This piece is the front end of a servo motor. It bolts to the customer's machine and carries the shaft's main bearing. Depths are behind the mounting face. Places (x, y) are from the shaft's axis, seen from behind, with y up.
- Machine: flange 100 square, pilot 95 h7, at most 3 high, four 9 mm holes on a 115 circle at 45°.
- Shaft seal: 45 × 7, flush with the pilot's front.
- Bearing: 62 × 16, starting at 6.5. A plate, its front face at 19, clamps it from behind; a recess 3.5 deep in the plate takes the bearing's end.
- The plate's three M5 screws come from the front on a 70 circle, one at the top, on 14 mm sealing washers. A 3 mm dowel clocks it at the bottom of that circle.
- Frame: face at 20, bore 88 H6, M4 threads at (±28.5, ±44.7), 3 mm dowel at (24, 41.6).
- Bearing loads: 1,062 N radial, 316 N axial. Peak torque: 11.9 N m.
- IP65 at the frame joint.
- 5,000 a year.

One piece has to centre on the machine, the frame and the bearing, and 5,000 a year pays for a die. So it is cast in A380 and turned on both sides, with about 0.3 mm of stock on the main flat faces, 0.5 round the flange and, because of draft, up to 0.9 at the foot of the bearing seat.

The bearing seat is 62.01 mm across. Its hub stops at 18.8, so the plate at 19 pulls on the bearing and never on the hub. The rear spigot is 87.98 mm across and 6 long. Its O-ring groove, 1.2 deep, squeezes a 1.5 mm cord by 20%.

The flange is 9 mm thick, and 10 at the bolt seats. Slots cored from behind thin the neck, down to a floor at 4. Beside the frame screws they stop at 7.5, because those counterbores are 5 deep. Bosses and ribs in the well back up the M5 screws. The neck's outer walls have 1.6° of draft, and the die parts on the mounting face.

CAD program (CadQuery, mm):

```python
"""Front bracket."""

import math
import cadquery as cq

FLANGE, FLANGE_T, FLANGE_CORNER_D, FLANGE_CORNER_R = 100, 10, 135, 4
MOUNT_PCD, MOUNT_D = 115, 9
BOLT_SEAT_D, FLANGE_WEB = 16, 9  # the flange has its full thickness at the bolt seats
PILOT_D, PILOT_H, PILOT_FACE_D, PILOT_STEP = 94.98, 3, 88, 0.4
SEAM_W, SEAM_DEPTH = 1, 1  # the ring groove round the pilot's face
STOCK, RIM_STOCK = 0.3, 0.5  # on die-cast faces that are machined
FRONT_DRAFT = 1.6
LEAD_IN, EDGE_BREAK, ROOT_R, RIB_ROOT_R = 0.5, 0.3, 0.4, 0.6
CLEAR = {2.2: 2.4, 3: 3.4, 4: 4.5, 5: 5.5}
DRILL_POINT = 140
GROOVE_DEPTH = 1.2
GROOVE_W = 2.1
GROOVE_FROM = 1.8
FRAME_AT = 20
TOP_W = 66
SIDE_W = 58
WAIST_D = 96
CORNER_R = 2.5
STATOR_D = 88
TIE_X = 28.5
TIE_Y = 44.7
TIE_CBORE_D = 9
TIE_CBORE_DEPTH = 5
DOWEL_AT, DOWEL_D, DOWEL_L, DOWEL_IN = (24, 41.6), 3, 8, 5
NECK_INSET, SPIGOT_L, SPIGOT_PLAY = 0.8, 6, 0.02
SEAL_D = 45
SEAL_W = 7
SEAL_END = SEAL_W - PILOT_H
FRONT_BEARING, FRONT_BEARING_AT = (30, 62, 16), 6.5  # 6206: 34,000 h with 686 N on the tip at 3000 rpm, 22,000 h with 196 N of thrust as well
RETAINER_AT = FRONT_BEARING_AT + FRONT_BEARING[2]
FACE_PCD, FACE_CBORE_D, FACE_CBORE_FLOOR = 70, 15, 4.5
RETAINER_RECESS = 3.5
RETAINER_DOWEL_AT = (0, -FACE_PCD / 2)
FRONT_HUB_END, FRONT_HUB_FACE_R, FRONT_WELL_FLOOR = RETAINER_AT - RETAINER_RECESS - 0.2, 40.5, 1.5  # the retainer bears on the outer ring alone
FRONT_HUB_CAST = FRONT_HUB_END + STOCK
CORINGS, CORING_W, CORING_FLOOR = [((45.6, 11.5), (45, 18)), ((43, 23.5), (40.2, 24.6)), ((10.5, 45.6), (18, 45))], 3.8, 4  # slots that thin the neck
TIE_CORING, TIE_CORING_FLOOR = ((27.8, 38.8), (28.6, 37.8)), TIE_CBORE_DEPTH + 2.5  # the slot beside each frame screw ends short of its counterbore
HUB_CORING_R, HUB_CORING_W, HUB_CORING_ARC, HUB_CORING_FLOOR = 26.3, 3.4, 88, 1  # pockets between seal and bearing shoulder


def section(points):
    """Half of a round piece's section, with its rounded corners, to revolve about Z."""
    outline = cq.Workplane("XZ").moveTo(*points[0])
    for before, (x, y, *radius), after in zip(points, points[1:], [*points[2:], points[0]]):
        if not radius:
            outline = outline.lineTo(x, y)
            continue
        r, corner = radius[0], cq.Vector(x, y, 0)
        back = (cq.Vector(before[0], before[1], 0) - corner).normalized()
        ahead = (cq.Vector(after[0], after[1], 0) - corner).normalized()
        half = back.getAngle(ahead) / 2
        start = corner + back * (r / math.tan(half))
        middle = corner + (back + ahead).normalized() * (r / math.sin(half) - r)
        stop = corner + ahead * (r / math.tan(half))
        outline = outline.lineTo(start.x, start.y).threePointArc((middle.x, middle.y), (stop.x, stop.y))
    return outline.close()


def round_tool(points):
    """A drill, core pin or boring cut, by its half section."""
    return section(points).revolve(360, (0, 0, 0), (0, 1, 0))


def tip(d):
    """Length of a drill's point."""
    return d / 2 / math.tan(math.radians(DRILL_POINT / 2))


def dowel_hole(d, depth):
    """A blind hole with a lead-in, down from z = 0."""
    return round_tool([(0, 0), (d / 2 + 0.3, 0), (d / 2, -0.3), (d / 2, -depth), (0, -depth - tip(d))])


def broken_mouth(d):
    """The edge break of a hole that goes down from z = 0."""
    return round_tool([(0, 0), (d / 2 + EDGE_BREAK, 0), (0, -d / 2 - EDGE_BREAK)])


def outer_edges(part, z):
    """The outline of a piece's widest flat face at that height."""
    faces = part.faces("|Z").filter(lambda face: abs(face.Center().z - z) < 0.01).vals()
    widest = max(faces, key=lambda face: face.BoundingBox().DiagonalLength)
    return part.newObject(widest.outerWire().Edges())


def polar(radius, angle):
    return radius * math.cos(math.radians(angle)), radius * math.sin(math.radians(angle))


def corners(x, y):
    return [(x, y), (-x, y), (-x, -y), (x, -y)]


def ring_of(radius, count, start=0):
    return [polar(radius, start + k * 360 / count) for k in range(count)]


def placed(tool, places, z=0):
    """Copies of a tool at the places."""
    return cq.Workplane().newObject([tool.translate((x, y, z)).val() for x, y in places])


def turned(tool, angles):
    """Copies of a tool, turned about Z."""
    return cq.Workplane().newObject([tool.rotate((0, 0, 0), (0, 0, 1), angle).val() for angle in angles])


TIES = corners(TIE_X, TIE_Y)
MOUNTS, FACE_SCREWS = ring_of(MOUNT_PCD / 2, 4, 45), ring_of(FACE_PCD / 2, 3, 90)


def flange_outline(grown=0):
    return (
        cq.Sketch()
        .rect(FLANGE + 2 * grown, FLANGE + 2 * grown)
        .circle(FLANGE_CORNER_D / 2 + grown, mode="i")
        .vertices()
        .fillet(FLANGE_CORNER_R + grown)
    )


def body_outline(inset=0):
    """The square body, its corners relieved for the mounting bolts."""
    return (
        cq.Sketch()
        .rect(TOP_W - 2 * inset, FLANGE - 2 * inset)
        .rect(FLANGE - 2 * inset, SIDE_W - 2 * inset)
        .circle(WAIST_D / 2 - inset)
        .clean()
        .vertices()
        .fillet(CORNER_R)
    )


def spigot_profile(bore, way):
    """A bracket's spigot from its tip to its root at z = 0, with the O-ring groove; way: 1 rearward, -1 forward."""
    r, floor = (bore - SPIGOT_PLAY) / 2, bore / 2 - GROOVE_DEPTH
    points = [(r - 0.4, SPIGOT_L), (r, SPIGOT_L - 1), (r, GROOVE_FROM + GROOVE_W), (floor, GROOVE_FROM + GROOVE_W), (floor, GROOVE_FROM), (r, GROOVE_FROM), (r, 0, ROOT_R)]
    return [(p[0], way * p[1], *p[2:]) for p in points]


def moved(points, dz):
    return [(p[0], p[1] + dz, *p[2:]) for p in points]


FRONT_SEAT_R = FRONT_BEARING[1] / 2 + 0.005
FRONT_SEAL_BORE = [(SEAL_D / 2 + LEAD_IN, -PILOT_H), (SEAL_D / 2, 1 - PILOT_H), (SEAL_D / 2, SEAL_END, ROOT_R), (SEAL_D / 2 - 1.5, SEAL_END)]
FRONT_PILOT = [(PILOT_FACE_D / 2 - EDGE_BREAK, -PILOT_H), (PILOT_FACE_D / 2 - EDGE_BREAK + PILOT_STEP, PILOT_STEP - PILOT_H), (PILOT_D / 2 - LEAD_IN, PILOT_STEP - PILOT_H),
               (PILOT_D / 2, PILOT_STEP + LEAD_IN - PILOT_H), (PILOT_D / 2, 0, ROOT_R)]
FRONT_SPIGOT = moved(spigot_profile(STATOR_D, 1), FRAME_AT)
FRONT_SEAT = [(FRONT_HUB_FACE_R, FRONT_HUB_END, ROOT_R), (FRONT_SEAT_R + LEAD_IN, FRONT_HUB_END), (FRONT_SEAT_R, FRONT_HUB_END - LEAD_IN), (FRONT_SEAT_R, FRONT_BEARING_AT, ROOT_R),
              (FRONT_SEAT_R - 3.8, FRONT_BEARING_AT), (FRONT_SEAT_R - 3.8, FRONT_BEARING_AT - 0.8, ROOT_R), (SEAL_D / 2 - 1.5, FRONT_BEARING_AT - 0.8)]


def neck_slot(start, stop, z, floor):
    """A slot between two points, from z down to its floor, its sides leaning in by the draft angle."""
    length = math.dist(start, stop)
    angle = math.degrees(math.atan2(stop[1] - start[1], stop[0] - start[0]))
    floor_w = CORING_W - 2 * (z - floor) * math.tan(math.radians(2.4))
    return (
        cq.Workplane(origin=((start[0] + stop[0]) / 2, (start[1] + stop[1]) / 2, z))
        .slot2D(length + CORING_W, CORING_W, angle)
        .workplane(offset=floor - z)
        .slot2D(length + floor_w, floor_w, angle)
        .loft(ruled=True)
    )


def arc_slot(z, width):
    """The outline of a hub pocket, its middle on +X."""
    inside, outside, half = HUB_CORING_R - width / 2, HUB_CORING_R + width / 2, HUB_CORING_ARC / 2
    x, y = polar(HUB_CORING_R, half)
    dx, dy = polar(width / 2, half + 90)
    return (
        cq.Workplane(origin=(0, 0, z))
        .moveTo(*polar(outside, -half))
        .threePointArc((outside, 0), polar(outside, half))
        .threePointArc((x + dx, y + dy), polar(inside, half))
        .threePointArc((inside, 0), polar(inside, -half))
        .threePointArc((x + dx, -y - dy), polar(outside, -half))
        .close()
        .val()
    )


def front_bracket_casting():
    """As it leaves the die, which parts on the mounting face."""
    nose, neck_end, end = -PILOT_H - STOCK, FRAME_AT + STOCK, FRAME_AT + SPIGOT_L + STOCK
    seal, seat, spigot = SEAL_D / 2 - 0.3, FRONT_SEAT_R - 0.3, STATOR_D / 2 + 0.4
    part = cq.Workplane(origin=(0, 0, -STOCK)).placeSketch(flange_outline(RIM_STOCK)).extrude(FLANGE_WEB + STOCK, taper=FRONT_DRAFT)
    part = part.union(cq.Workplane(origin=(0, 0, FLANGE_WEB)).placeSketch(body_outline(NECK_INSET)).extrude(neck_end - FLANGE_WEB, taper=FRONT_DRAFT))
    web = part.faces("|Z").faces(">Z[1]").val()
    part = part.newObject(web.innerWires()[0].Edges()).fillet(RIB_ROOT_R)
    part = part.union(cq.Workplane(origin=(0, 0, FLANGE_WEB)).pushPoints(MOUNTS).circle(BOLT_SEAT_D / 2 + 0.3).extrude(FLANGE_T - FLANGE_WEB, taper=15))
    part = part.union(round_tool([(0, nose), (PILOT_D / 2 + 0.4, nose), (PILOT_D / 2 + 0.6, -STOCK), (spigot + 0.3, -STOCK), (spigot + 0.3, neck_end), (spigot, end), (0, end)]))
    # The well between bearing hub and spigot
    part = part.cut(round_tool([(0, end), (0, FRONT_HUB_CAST), (seat + 3.5, FRONT_HUB_CAST), (seat + 4.1, FRONT_WELL_FLOOR, 1), (spigot - 3.3, FRONT_WELL_FLOOR, 1), (spigot - 2.7, end)]))
    # Bosses behind the face screws and under the retainer's dowel, and two ribs
    boss = (
        cq.Workplane(origin=(FACE_PCD / 2, 0, FRONT_WELL_FLOOR - 1))
        .circle(FACE_CBORE_D / 2 + 2)
        .extrude(FACE_CBORE_FLOOR + 3.5 - FRONT_WELL_FLOOR, taper=4)
    )
    part = part.union(turned(boss, (90, 210, 330)))
    ribs = []
    for angles, outline in (
        ((90, 210, 330), [(-3, -5.1), (1.5, -5.1), (7.5, -1.4), (7.5, 1.4), (1.5, 5.1), (-3, 5.1)]),
        ((30, 150), [(-4, -1.5), (8, -1.5), (8, 1.5), (-4, 1.5)]),
        ((270,), [(-2, -4.6), (7.5, -1), (7.5, 1), (-2, 4.6)]),
    ):
        rib = (
            cq.Workplane(origin=(FACE_PCD / 2, 0, FRONT_WELL_FLOOR - 1))
            .polyline(outline)
            .close()
            .extrude(FRONT_HUB_CAST + 1 - FRONT_WELL_FLOOR, taper=2.2)
        )
        ribs += turned(rib, angles).vals()
    ribs = cq.Workplane().newObject(ribs)
    own_edges = cq.Compound.makeCompound([*part.edges().vals(), *ribs.edges().vals()])

    def is_rib_root(edge):
        """Whether the edge is one where a rib meets the rest, below the hub's end."""
        middle = edge.positionAt(0.5)
        return middle.z < FRONT_HUB_END and cq.Vertex.makeVertex(*middle.toTuple()).distance(own_edges) > 0.001

    part = part.union(ribs)
    part = part.edges().filter(is_rib_root).fillet(RIB_ROOT_R)
    # Cored bores and holes
    part = part.cut(round_tool([(0, nose), (seal, nose), (seal - 0.45, SEAL_END - STOCK, 0.7), (seal - 1.6, SEAL_END - STOCK), (seal - 1.8, FRONT_BEARING_AT + STOCK),
                                (seat - 0.6, FRONT_BEARING_AT + STOCK, 1), (seat, FRONT_HUB_CAST), (0, FRONT_HUB_CAST)]))
    face_core = round_tool([(0, nose), (FACE_CBORE_D / 2 - 0.25, nose), (FACE_CBORE_D / 2 - 0.6, FACE_CBORE_FLOOR - STOCK, 0.5), (2.5, FACE_CBORE_FLOOR - STOCK),
                            (1.9, FRONT_HUB_CAST), (0, FRONT_HUB_CAST)])
    part = part.cut(placed(face_core, FACE_SCREWS))
    tie_core = round_tool([(0, -STOCK), (TIE_CBORE_D / 2 - 0.3, -STOCK), (TIE_CBORE_D / 2 - 0.7, TIE_CBORE_DEPTH - STOCK), (2.1, TIE_CBORE_DEPTH - STOCK), (1.4, neck_end), (0, neck_end)])
    part = part.cut(placed(tie_core, TIES))
    mount_core = round_tool([(0, -STOCK), (MOUNT_D / 2 - 0.3, -STOCK), (MOUNT_D / 2 - 0.85, FLANGE_T), (0, FLANGE_T)])
    part = part.cut(placed(mount_core, MOUNTS))
    for corings, floor in ((CORINGS, CORING_FLOOR), ([TIE_CORING], TIE_CORING_FLOOR)):
        for a, b in corings:
            for start, stop in zip(corners(*a), corners(*b)):
                part = part.cut(neck_slot(start, stop, neck_end, floor))
    pocket_top = FRONT_BEARING_AT + STOCK + 1
    pocket_floor_w = HUB_CORING_W - 2 * (pocket_top - HUB_CORING_FLOOR) * math.tan(math.radians(3))
    pocket = cq.Solid.makeLoft([arc_slot(pocket_top, HUB_CORING_W), arc_slot(HUB_CORING_FLOOR, pocket_floor_w)], True)
    part = part.cut(turned(cq.Workplane(obj=pocket), (30, 150, 270)))
    for floor in (CORING_FLOOR, TIE_CORING_FLOOR, HUB_CORING_FLOOR):
        part = (
            part.faces("|Z")
            .faces(cq.selectors.BoxSelector((-FLANGE, -FLANGE, floor - 0.01), (FLANGE, FLANGE, floor + 0.01)))
            .edges()
            .fillet(RIB_ROOT_R)
        )
    return part


def flange_back_break():
    """The edge break round the back of the flange; beside the neck it runs out in the root radius."""
    start = (0, 0, FLANGE_WEB - EDGE_BREAK)
    tool = cq.Workplane(origin=start).placeSketch(flange_outline(RIM_STOCK)).extrude(EDGE_BREAK + 0.1)
    return tool.cut(cq.Workplane(origin=start).placeSketch(flange_outline()).extrude(EDGE_BREAK + 0.1, taper=45))


end = FRAME_AT + SPIGOT_L
part = front_bracket_casting()
part = part.intersect(round_tool([*FRONT_SEAL_BORE[::-1], *FRONT_PILOT, (FLANGE, 0), (FLANGE, FRAME_AT), *FRONT_SPIGOT[::-1], (FRONT_SEAT[0][0], end), *FRONT_SEAT]))
part = part.intersect(cq.Workplane(origin=(0, 0, -PILOT_H)).placeSketch(flange_outline()).extrude(end + PILOT_H))
part = outer_edges(part, 0).chamfer(EDGE_BREAK)
part = outer_edges(part, FRAME_AT).chamfer(EDGE_BREAK)
part = part.cut(flange_back_break())

# Screw holes and their counterbores, from the front
for places, d, floor in (
    (MOUNTS, MOUNT_D, end),
    (FACE_SCREWS, CLEAR[5], end),
    (FACE_SCREWS, FACE_CBORE_D, FACE_CBORE_FLOOR),
    (TIES, CLEAR[4], end),
    (TIES, TIE_CBORE_D, TIE_CBORE_DEPTH),
):
    part = part.cut(cq.Workplane(origin=(0, 0, -PILOT_H)).pushPoints(places).circle(d / 2).extrude(floor + PILOT_H))
for places, z, d in ((MOUNTS, 0, MOUNT_D), (TIES, 0, TIE_CBORE_D), (FACE_SCREWS, -PILOT_H, FACE_CBORE_D)):
    part = part.cut(placed(broken_mouth(d).rotate((0, 0, 0), (1, 0, 0), 180), places, z))
part = part.cut(placed(broken_mouth(MOUNT_D), MOUNTS, FLANGE_T))

part = part.cut(placed(dowel_hole(DOWEL_D + 0.1, DOWEL_L - DOWEL_IN + 1), [DOWEL_AT], FRAME_AT))
part = part.cut(placed(dowel_hole(DOWEL_D - 0.02, DOWEL_IN + 1), [RETAINER_DOWEL_AT], FRONT_HUB_END))

# The ring groove, with the edge break of its outer lip
lip_r, lip_break = PILOT_FACE_D / 2 + SEAM_W, PILOT_STEP + EDGE_BREAK
part = part.cut(round_tool([(PILOT_FACE_D / 2, -PILOT_H), (lip_r + lip_break, -PILOT_H), (lip_r, lip_break - PILOT_H), (lip_r, SEAM_DEPTH - PILOT_H), (PILOT_FACE_D / 2, SEAM_DEPTH - PILOT_H)]))

result = part
```
